A 12 g glider is pushed by two small propellers behind its wing, turning opposite ways. This is the right-hand one.

It must:
- give about 2.9 gf of forward thrust at 31,500 rpm and 5 m/s, for 0.12 mN·m of torque;
- turn right-handed about an axis pointing aft;
- fit a disc of 32 mm at most, to clear the body;
- sit on a plain steel motor shaft, 0.7 mm in diameter, which stands 4.4 mm out of the motor's face, and hold against 0.3 mN·m when stalled;
- stay clear of the motor's face;
- survive being stopped by grass or a finger.

The maker cannot mould plastic plates thinner than 0.55 mm, apart from tapered edges. 200,000 are needed a year.

A blade that is stopped by a finger must bend rather than snap, so the propeller is injection moulded in PA6.

It has two blades on a 30 mm disc. Their angle falls from 33° at the root to 13° at the tip, because the tip moves faster. The chord is greatest, 3.7 mm, at 9.5 mm radius. The blade is an arched plate, set to 0.6 mm in `BLADE_ROWS` over most of its length; the trailing edge runs out to 0.2 mm. The round nose and the taper behind it take a little of that thickness. Set to 0.55 mm, the maker's least, the plate would be only 0.53 mm at its thickest, 0.02 mm less than the maker can mould; 0.6 gives at least 0.55 mm from a quarter to six tenths of the chord.

Hub and shaft are joined by a press fit, with no screw. A stem toward the motor lengthens the bore to 3.7 mm and ends 0.9 mm short of the motor's face. The bore is 0.74 mm with three flats set to 0.65 mm. Only the flats crush on the 0.7 mm shaft, so the hub's thin wall is not burst. Thrust pushes the propeller further on. The rear of the hub is domed.

The model, in CadQuery:

```python
"""Right propeller."""

import math
import cadquery as cq

SHAFT_D = 0.7
PROP_D = 30
HUB_D, HUB_L, HUB_DOME = 2.8, 2.2, 0.9
STEM_D, STEM_END = 2.1, 3.6  # 0.7 of wall round the bore
BORE_D, BORE_FLATS, BORE_DEPTH = SHAFT_D + 0.04, SHAFT_D - 0.05, 3.7  # three flats crush on the shaft, which spares the hub
# Blade rows: radius, chord, thickness, camber, angle. Nose and taper leave 0.58 of a thickness of 0.6
BLADE_ROWS = [(0.7, 1.6, 0.85, 0, 33), (3, 2.3, 0.6, 0.08, 32), (6, 3.2, 0.6, 0.2, 27), (9.5, 3.7, 0.6, 0.25, 21), (12, 3.4, 0.6, 0.22, 17),
              (14, 2.5, 0.6, 0.12, 14), (14.8, 1.4, 0.45, 0.04, 13), (PROP_D / 2, 0.7, 0.35, 0, 13)]
BLADE_EDGE = 0.2  # thickness of the trailing edge


def tan(degrees):
    return math.tan(math.radians(degrees))


def faired(rows, count):
    """More rows, closer toward the blade's tip, on curves that pass through the given ones and never overshoot them."""
    steps = [math.hypot(b[0] - a[0], max(abs(v - u) for u, v in zip(a[1:4], b[1:4]))) for a, b in zip(rows, rows[1:])]
    rates = [[(v - u) / h for u, v in zip(a, b)] for a, b, h in zip(rows, rows[1:], steps)]
    slopes = [rates[0], *([2 * p * q / (p + q) if p * q > 0 else 0 for p, q in zip(a, b)] for a, b in zip(rates, rates[1:])), rates[-1]]
    out = []
    for i in range(count):
        s, k = sum(steps) * math.sin(1.4 * i / (count - 1)) / math.sin(1.4), 0
        while k < len(steps) - 1 and s > steps[k]:
            s, k = s - steps[k], k + 1
        t, h = s / steps[k], steps[k]
        out.append([(1 + 2 * t) * (1 - t) ** 2 * a + t * (1 - t) ** 2 * h * p + t * t * (3 - 2 * t) * b + t * t * (t - 1) * h * q
                    for a, b, p, q in zip(rows[k], rows[k + 1], slopes[k], slopes[k + 1])])
    return out


def blade_point(radius, chord, camber, angle, back, aft=0):
    """On the camber line, from the leading edge (back 0) to the trailing edge (back 1), or so far aft of it. The blade leads toward +y and the motor."""
    cos = math.cos(math.radians(angle))
    y = (0.5 - back) * chord * cos
    return cq.Vector(radius, y, -y * tan(angle) + (aft - 4 * camber * back * (1 - back)) / cos)


def blade_section(radius, chord, thickness, camber, angle):
    """A round nose, an even plate, and a rear half that runs out to a fine trailing edge."""
    steps = [k / 6 for k in range(-6, 7)]
    points = [blade_point(radius, chord, camber, angle, q * q, math.tanh(3.5 * q) / 2 * (thickness - (thickness - BLADE_EDGE) * q ** 10)) for q in steps]
    return cq.Wire.assembleEdges([cq.Edge.makeSpline(points, parameters=steps), cq.Edge.makeLine(points[-1], points[0])])


def make_right_propeller():
    """z runs aft along the shaft, about which it turns right-handed. The origin is the middle of the hub, 4.5 aft of the motor's face."""
    top = HUB_L / 2 + HUB_DOME
    half = math.atan2(HUB_DOME, HUB_D / 2)  # half the angle of the dome's arc
    dome_r = HUB_D / 2 / math.sin(2 * half)
    hub = (
        cq.Workplane("XZ")
        .polyline([(HUB_D / 2, HUB_L / 2), (HUB_D / 2, -HUB_L / 2), (STEM_D / 2, -HUB_L / 2 - 0.4), (STEM_D / 2, -STEM_END), (BORE_D / 2 + 0.15, -STEM_END),
                   (BORE_D / 2, -STEM_END + 0.3), (BORE_D / 2, BORE_DEPTH - STEM_END), (0, BORE_DEPTH - STEM_END), (0, top)])
        .threePointArc((dome_r * math.sin(half), top - dome_r * (1 - math.cos(half))), (HUB_D / 2, HUB_L / 2))
        .close()
        .revolve(360, (0, 0), (0, 1))
    )

    plane = cq.Plane.XY(origin=(0, 0, 0.5 - STEM_END))
    bore = cq.Workplane(plane).polygon(3, 2 * BORE_FLATS).extrude(BORE_DEPTH)
    flats = cq.Workplane(plane).circle(BORE_D / 2 + 0.1).extrude(BORE_DEPTH).cut(bore)

    blade = cq.Workplane(obj=cq.Solid.makeLoft([blade_section(*row) for row in faired(BLADE_ROWS, 24)]))
    return hub.union(flats).union(blade).union(blade.rotate((0, 0, 0), (0, 0, 1), 180))


result = make_right_propeller()
```
